- Two sheet covers meet end to end along a bed beam. This piece carries the seam.
- Datum: the beam's top (z) and its outer face (y, inward); x from the seam.
- The beam has M8 threads at x = ±35, y = 26.
- The covers' lids lie at z = 128, with holes for M6 screws at x = ±15, y = 25 and 75. Their skirts hang at y = 0.
- A carriage passes beneath the lids. Its edge is at y = 25, and its top, with grease pipes, reaches z = 110.
- A rail pad stands on the beam from y = 44 inward.
- Somebody may lean on the lids' inner edge, at y = 98, with 200 N.
- Chips and coolant mist.
- 600 a year.

The stay must reach over the moving carriage from a narrow strip at the beam's edge. That gives a C: a 35 mm foot, a 128 mm upright close to the skirt, and an 82 mm top under the lids. The upright stands 1 mm in from the covers and 18 mm from the carriage. The foot stops 8 mm short of the rail pad.

It is bent twice from 6 mm S235. That thickness gives the lids' M6 screws six turns of thread, and the top still clears the grease pipes by 12 mm. Leaning with 200 N bends the upright to 31 MPa over its 100 mm width.

The top hides the foot's screws, so two 15 mm holes above them let the 13 mm heads and the key through. These holes come within 6 mm of a bend and would pull out of shape, so all holes are drilled after bending. Zinc plating protects the piece and leaves the threads usable.

The model, in CadQuery:

```python
"""Cover stay. x counts from the seam; y runs outward, with the beam's outer face at y = 515, and the beam's top is at z = 1115."""

import cadquery as cq

SIDES = -1, 1
CLEAR = {4: 4.5, 6: 6.6, 8: 9, 10: 11, 12: 13.5, 16: 17.5, 20: 22}
BEAM_TUBE = (160, 160, 8)
BEAM_Y = 435
BEAM_Z = 1035
BEAM_OUT = BEAM_Y + BEAM_TUBE[0] / 2
BEAM_TOP = BEAM_Z + BEAM_TUBE[1] / 2
COVER_T = 2
COVER_TOP = 1245
LID_END = 15
LID_YS = (440, 490)
STAY_T, STAY_L, STAY_SCREWS, STAY_ACCESS = 6, 100, [(-35, 489), (35, 489)], 15
STAY_PATH = [(479, BEAM_TOP), (BEAM_OUT - 1, BEAM_TOP), (BEAM_OUT - 1, COVER_TOP - COVER_T), (432, COVER_TOP - COVER_T)]
STAY_TAPS = [(s * LID_END, y) for s in SIDES for y in LID_YS]

top = STAY_PATH[-1][1]
web = BEAM_OUT - 1 - STAY_T
inner = [(432, top - STAY_T), (web, top - STAY_T), (web, BEAM_TOP + STAY_T), (479, BEAM_TOP + STAY_T)]

# the folded sheet; the inner bend radius is one thickness
stay = (
    cq.Workplane("YZ")
    .polyline(STAY_PATH + inner)
    .close()
    .extrude(STAY_L / 2, both=True)
    .edges("|X and >>Y[-2]")
    .fillet(STAY_T)
    .edges("|X and >Y")
    .fillet(2 * STAY_T)
)

# taps in the top flange, and screw holes in the bottom flange with access from above
stay = (
    stay.copyWorkplane(cq.Workplane("XY", origin=(0, 0, top)))
    .pushPoints(STAY_TAPS)
    .hole(6, STAY_T)
    .pushPoints(STAY_SCREWS)
    .cboreHole(CLEAR[8], STAY_ACCESS, STAY_T)
)

result = stay
```
